This arm holds a toy painter's brush in front of him. He bows as one piece with it, and the brush ends up about 1 mm from a picture. Each toy comes out slightly different, so the fitter must be able to correct that gap by hand.

Datum: the painter's upright axis, at the height of the arm hole.
- Hole: 1.6 mm, level, right through a body 16.5 mm across, turned 18° so that the right side leads. The last 4 mm on the left is taken.
- Brush: a roll 11 mm long with a 1.54 mm bore. Its tip is 31.1 mm forward, 6.2 mm to the right and 19 mm up. It points forward, 9° upward and 3° inward.
- Keep clear of the head, a 15.5 mm ball centred 15 mm up, and of a moving wire in the middle plane in front of the chest.
- No wire end may show at the brush tip.
- 200 a year.

Adjustment by hand decides the material: 1.5 mm aluminium 5052-H32 wire, which takes a new bend and keeps it. It is formed in one run on a wire former.

The shank goes 12.5 mm into the chest, so the glue has a long joint in shear. The shoulder bend, 2.25 mm in radius, starts at the body's surface. From there the wire runs forward, 8 to 9 mm to the right of the middle plane. That keeps it off the moving wire and well in front of the head.

The forearm then rises nearly 12 mm to the wrist and turns forward along the brush's axis. Elbow and wrist have a 5 mm radius. The outer fibre there stretches about 0.75 / 5 = 15%, against 33% at 2.25 mm, so the elbow can be bent again without cracking.

The wire ends 1.5 mm behind the brush tip, covered by the roll.

The model, in CadQuery:

```python
"""Brush arm. Its elbow is bent a little at assembly, to set the brush clear of the picture when he has bowed fully.

The origin is on the painter's upright axis, 15 mm below the arm hole; x runs forward, y to his left and z up.
"""

import math

import cadquery as cq

BODY_D = 16.5
ARM_Z, ARM_YAW = 15, 18
SOCKET_DEPTH = 4  # the left end of the arm hole, which is taken
WIRE_D = 1.5
WIRE_BEND = 2.25
SHOULDER_REACH = 10
ELBOW_R = 5
ELBOW, WRIST, BRUSH_TIP = cq.Vector(15.3, -8, 19.8), cq.Vector(15, -7, 31.5), cq.Vector(31.1, -6.2, 34)
YAW = math.radians(ARM_YAW)
CHEST = cq.Plane(
    origin=(0, 0, ARM_Z),
    xDir=(-math.sin(YAW), math.cos(YAW), 0),
    normal=(math.cos(YAW), math.sin(YAW), 0),
)
HAND = cq.Plane(origin=BRUSH_TIP, normal=WRIST - BRUSH_TIP)


def bend(before, corner, after, radius):
    """Start, middle and end of the arc that rounds a corner of the wire."""
    u, v = (before - corner).normalized(), (after - corner).normalized()
    half = u.getAngle(v) / 2
    setback = radius / math.tan(half)
    middle = corner + (u + v).normalized() * (radius / math.sin(half) - radius)
    return corner + u * setback, middle, corner + v * setback


def brush_arm_path():
    """From the hand inside the brush to the shank in the chest."""
    shoulder, shank = (CHEST.toWorldCoords((x, 0, 0)) for x in (-SHOULDER_REACH, BODY_D / 2 - SOCKET_DEPTH))
    points = [HAND.toWorldCoords((0, 0, WIRE_D)), WRIST, ELBOW, shoulder, shank]
    edges = []
    start = points[0]
    for before, corner, after, radius in zip(points, points[1:], points[2:], [ELBOW_R, ELBOW_R, WIRE_BEND]):
        arc = bend(before, corner, after, radius)
        edges += [cq.Edge.makeLine(start, arc[0]), cq.Edge.makeThreePointArc(*arc)]
        start = arc[2]
    edges.append(cq.Edge.makeLine(start, shank))
    return cq.Wire.assembleEdges(edges)


path = brush_arm_path()
diameter = WIRE_D

result = cq.Workplane(HAND).workplane(offset=WIRE_D).circle(diameter / 2).sweep(path)
```
